The part joins a laser cutter's optical head to its guide block.

Datum: the lens axis; x right, y back; heights below the level beam.

- Head block: 32 mm in x by 30 mm in y about the axis, sole at 24.5 mm, M3 threads at x ±12, y 11.5. An M20 collet with a 23 mm shoulder screws into it from below, on the axis.
- Guide block: top at 26.5 mm, M3 on a 20 mm square about x 8.5, y 36.
- Belt clamp, underneath: M3 screws at x 28, y 53 and 67; pulls up to 42 N either way.
- Drag chain bracket, 20 mm wide, on top: M3 screws from above at x 5 and 14, y 80.5.
- Pointer post, underneath: M3 at x 31, y -9.
- Inductive home sensor, 4 mm range, 18 mm square, face at 28.5 mm. At the right end stop its middle is at x 44, y 17; it must trip 5 mm earlier.
- Room: x -50 to 54, y -40 to 100.
- Speed 600 mm/s; 400 a year.

Everything that is screwed to it sits on two levels 2 mm apart, so a flat 2 mm plate does without a bend. It is laser-cut from S235 and powder-coated.

Steel lets the plate work the home sensor itself. A tongue 18 mm wide runs out to x 49, so its edge reaches the sensor's middle 5 mm before the stop. It passes 2 mm above the sensor's face, within the 4 mm range.

The belt pulls 24 mm behind the guide block's middle: 42 N x 24 mm = 1.0 N m. That moment lies in the plane of the plate, where even 2 mm is stiff.

On the lens axis a 20.3 mm hole passes the M20 collet, which then clamps the plate against the head block. The other screws have 3.4 mm holes, except at the drag chain. There two 4.2 mm holes take press-in M3 nuts, so its bracket is screwed on from above with nothing to hold underneath. The plate reaches y 91.5, just past that bracket.

The part in CadQuery (millimetres):

```python
"""Head plate. The origin is on the lens axis in the plate's upper face, 24.5 mm below the beam; z points up."""

import cadquery as cq

PLATE = 2
CLEAR = {3: 3.4, 4: 4.5, 5: 5.5, 6: 6.6, 8: 9}
CLINCH_HOLE = {3: 4.2, 4: 5.4, 5: 6.4}
X_LIMITS = (150, 760)
HEAD_X = X_LIMITS[1]
HEAD_BLOCK = (32, 30, 41)
HEAD_SCREWS = [(-12, 11.5), (12, 11.5)]
COLLET_THREAD = 20
POINTER_X = 31
POINTER_Y = -9
BLOCK_HOLES = 20
X_BLOCK_OFF = 8.5
GANTRY_Y = 36
GANTRY_SECTION = (20, 35)
X_BELT_Y = 60
X_CLAMP_OFF = 28
X_SENSOR, FLAG_LAP = (804, 871), 5  # the sensor's x and height in the machine, whose x X_LIMITS shares; the tongue trips it that far ahead of the end stop
CHAIN_SCREWS = (-24, -15)
X_CHAIN_Y = 80.5
X_CHAIN_OFF = 29
CLAMP_SCREWS = 14
SENSOR = 18


def pair(span, mid=0):
    return [mid - span / 2, mid + span / 2]


def grid(us, vs):
    return [(u, v) for u in us for v in vs]


def square(span, mid=(0, 0)):
    return grid(pair(span, mid[0]), pair(span, mid[1]))


ORIGIN = [(0, 0)]
X_BLOCK_SCREWS = square(BLOCK_HOLES, (X_BLOCK_OFF, GANTRY_Y))

left, front, right, rear = -HEAD_BLOCK[0] / 2 - 2, -HEAD_BLOCK[1] / 2 - 2, 37, X_CHAIN_Y + 11
tip, beam = X_SENSOR[0] + FLAG_LAP - HEAD_X, GANTRY_Y - GANTRY_SECTION[0] / 2
flag = [(right, beam - SENSOR), (tip, beam - SENSOR), (tip, beam), (right, beam)]

result = (
    cq.Workplane("XY")
    .polyline([(left, front), (right, front), *flag, (right, rear), (-9, rear), (-9, 20), (left, 20)])
    .close()
    .extrude(-PLATE)
    .edges("|Z").edges("not (<Y or >Y)").fillet(2)
    .edges("|Z").edges("<Y or >Y").fillet(3)
    .pushPoints(ORIGIN)
    .hole(COLLET_THREAD + 0.3)
    .pushPoints([*X_BLOCK_SCREWS, *HEAD_SCREWS, (POINTER_X, POINTER_Y), *grid([X_CLAMP_OFF], pair(CLAMP_SCREWS, X_BELT_Y))])
    .hole(CLEAR[3])
    .pushPoints(grid([X_CHAIN_OFF + u for u in CHAIN_SCREWS], [X_CHAIN_Y]))
    .hole(CLINCH_HOLE[3])
)
```
